Wanted: the front closure of an outdoor camera pod, 100 a year. Take the pod's long axis as datum, y sideways and z up, in mm.

The pod is a tube, 80 wide (y ±40) and from z -43 to 46, with corners of 8 radius. It ends in a rubber gasket and has M3 threads at y ±34, z -37 and 40.

The closure holds:
- a glass window, 44 × 2, centred at y 0, z -4. The lens behind it is 40 across and ends 2 behind the closure's inner face;
- two lamps, 14 in diameter and 18 long, at y ±18, z 31;
- a wiper servo at y -30, z -25, with an M6 × 1 neck 5 long and a 10 body behind.

The wiper's rubber sweeps 90° across the glass and part of one lamp, so nothing may stand proud in its way. The closure must keep rain out and press the gasket evenly.

The wiper decides the shape: glass, lamps and screw heads all lie flush in one flat face. A flat plate, milled from 6061 bar and painted, gives that, and it stays stiff enough between four screws to press the gasket.

It has the tube's outline and is 5 mm thick. That equals the servo's neck, which screws into a threaded hole with thread locker, to keep rain out there too. It also leaves 3.2 mm of metal under the M3 countersinks.

The window lies in a recess 44.2 mm wide and 2 mm deep. The opening behind it is 41 mm, so the glass is bonded to a ledge 1.5 mm wide and 3 mm thick. A 38 mm opening would give a ledge 3 mm wide, but the lens is 40 mm across, so that ledge would cover its outer 1 mm, and more in a wide view. At 41 mm the ledge lies 0.5 mm outside the lens, but it still reaches 5 mm ahead of it. Before the plate is made, the widest picture must be checked for dark corners. The lamps are bonded in 14 mm holes, with 10 mm of metal between them and the window.

All features are cut from the front in one clamping. Then the plate is turned over and the clamped stock is faced off.

CAD program (FreeCAD, mm):

```python
"""Zoom front."""

import FreeCAD as App
import Part
from FreeCAD import Vector


def grid(us, vs):
    return [(u, v) for u in us for v in vs]


def both(v, middle=0):
    return middle - v, middle + v


CLEAR = {3: 3.4, 4: 4.5, 5: 5.5, 6: 6.6, 8: 9}
POD_HALF = 40
POD_Z = (-43, 46)
POD_R = 8
POD_END = 5
POD_PORTS = grid(both(POD_HALF - 6), (POD_Z[0] + 6, POD_Z[1] - 6))
LENS_Z = -4
LENS_D = 44
POD_LAMPS = grid(both(18), (31,))
WIPER_AT = (-30, -25)


def holes(points, d, span):
    """Cylinders along x at points (y, z), from one end of span to the other."""
    return [Part.makeCylinder(d / 2, max(span) - min(span), Vector(min(span), y, z), Vector(1, 0, 0)) for y, z in points]


def countersinks(points, size, level, way):
    """Seats for ISO 10642 heads in the face at level, which looks along way."""
    r = 1.12 * size + 0.1
    return [Part.makeCone(r, 0, r, Vector(level, y, z), Vector(-way, 0, 0)) for y, z in points]


def pod_end(way):
    """An end plate, with its outline in y and z; x = 0 lies on the tube and it looks along way."""
    corner = Vector(min(0, way * POD_END), -POD_HALF, POD_Z[0])
    plate = Part.makeBox(POD_END, 2 * POD_HALF, POD_Z[1] - POD_Z[0], corner)
    plate = plate.makeFillet(POD_R, [e for e in plate.Edges if e.BoundBox.XLength > POD_END / 2])
    plate = plate.cut(holes(POD_PORTS, CLEAR[3], (0, way * POD_END)))
    return plate.cut(countersinks(POD_PORTS, 3, way * POD_END, way))


def pod_window():
    through = holes([(0, LENS_Z)], LENS_D - 3, (0, -POD_END))  # clears the 40 mm lens, and leaves the glass a ledge 1.5 wide
    seat = holes([(0, LENS_Z)], LENS_D + 0.2, (2 - POD_END, -POD_END))
    return through + seat


def make_zoom_front():
    part = pod_end(-1)
    for tool in pod_window():
        part = part.cut(tool)
    part = part.cut(holes(POD_LAMPS, 14, (0, -POD_END)))
    part = part.cut(holes([WIPER_AT], 6, (0, -POD_END)))
    return part.removeSplitter()


result = make_zoom_front()
Part.show(result)
```
